The lower half of a folding phone is gripped by its two short edges while the upper half swings. This jaw holds the left edge and slides with its carriage.

Measured from the carriage's flat top and the line of its screws (x toward the phone, y to the rear):
- M3 threads at y -20 and 34, at least 4.5 mm deep; 3 mm dowels at y -37 and 43.
- The phone's underside must lie 5.8 mm up. Its edge is at x 5.5, and it spans y -24.5 to 52.
- The lower half is 5.1 mm thick. The upper one shuts down to 11 mm above the carriage, and nothing may touch it.
- Rubber pads, 20 x 3.2 x 1.2 mm, go between jaw and phone and are squeezed to 1 mm.
- Worst clamping force 940 N, away from the phone.

Sixty a year; other phones may need other jaws.

One milled piece does two jobs: a wall that presses and a ledge that carries. Aluminium 6061-T6, tumbled and anodised, has no sharp edge to mark a phone and is quickly cut again for another model.

The wall is 9 mm thick, 9 high and 100 long. Its face stands 1 mm from the phone, the thickness of a squeezed pad. Its top is 2 mm below the upper half. The ledge is 5.8 mm high and 9.5 wide, so 8.5 mm of it lies under the phone. That leaves 3.2 mm of wall above it, exactly a pad's height.

The M3 heads are sunk 5.5 mm, with 1.5 mm of wall on either side. At 940 N, 7.4 mm up, the wall tips about its outer edge, 4.5 mm from the screws: 773 N each, 154 MPa in an M3. The dowels take the shear.

A notch 18 mm wide and 4 deep crosses the top at y 19, between the pads, and takes 0.8 mm off the ledge there.

The part in FreeCAD (millimetres):

```python
"""Moving jaw."""

import FreeCAD as App
import Part
from FreeCAD import Vector


def both(size):
    return (-size, size)


def grid(xs, ys):
    return [(x, y) for x in xs for y in ys]


def level(points, z):
    return [Vector(x, y, z) for x, y in points]


CLEARANCE = {3: 3.4, 4: 4.5, 5: 5.5, 6: 6.6, 8: 9}
COUNTERBORE = {3: 6, 4: 7.5, 5: 9.5, 6: 11, 8: 14}
AXIS_H = 110
PHONE_T = 5.1
PHONE_GAP = 0.1
PHONE_BACK = PHONE_GAP + PHONE_T
RISER_W = 100
BASE_T = 12
WALL_H = 49
TOP_T = 10
RISER_H = BASE_T + WALL_H + TOP_T
PLATE_CHAMFER = 0.8
BED_T = 8
BED_Z = RISER_H + BED_T
BLOCK_H = 13
CARRIAGE_T = 10
RECESS_H = 3
CARRIAGE_Z = BED_Z + BLOCK_H - RECESS_H
JAW_Z = CARRIAGE_Z + CARRIAGE_T
JAW_H, LEDGE_H, JAW_SINK = 9, AXIS_H - PHONE_BACK - JAW_Z, 5.5
MOVING_WALL = 9
MOVING_LEDGE = 9.5
JAW_SCREWS, JAW_DOWELS, JAW_DOWEL_D = grid([0], (-20, 34)), grid([0], (-37, 43)), 3
NOTCH_Y, NOTCH_W, NOTCH_H = 19, 18, 4


def bore(point, d, depth):
    return Part.makeCylinder(d / 2, depth, point, Vector(0, 0, -1))


def counterbored(point, m, sink, depth):
    return [bore(point, CLEARANCE[m], depth), bore(point, COUNTERBORE[m], sink)]


def block(xs, ys, zs):
    return Part.makeBox(*(abs(b - a) for a, b in (xs, ys, zs)), Vector(min(xs), min(ys), min(zs)))


def jaw_wall(wall):
    """The wall that grips the phone's edge."""
    part = block(both(wall / 2), both(RISER_W / 2), (0, JAW_H))
    top_ends = [
        e for e in part.Edges
        if abs(e.CenterOfMass.z - JAW_H) < 1e-4 and abs(abs(e.CenterOfMass.y) - RISER_W / 2) < 1e-4
    ]
    part = part.makeChamfer(PLATE_CHAMFER, top_ends)
    for point in level(JAW_SCREWS, JAW_H):
        for hole in counterbored(point, 3, JAW_SINK, JAW_H):
            part = part.cut(hole)
    for point in level(JAW_DOWELS, JAW_H):
        part = part.cut(bore(point, JAW_DOWEL_D, JAW_H))
    return part


ledge = block((MOVING_WALL / 2, MOVING_WALL / 2 + MOVING_LEDGE), both(RISER_W / 2), (0, LEDGE_H))
notch = block((-MOVING_WALL, MOVING_WALL + MOVING_LEDGE), [NOTCH_Y + y for y in both(NOTCH_W / 2)], (JAW_H - NOTCH_H, JAW_H))

result = jaw_wall(MOVING_WALL).fuse(ledge).removeSplitter().cut(notch).removeSplitter()
Part.show(result)
```
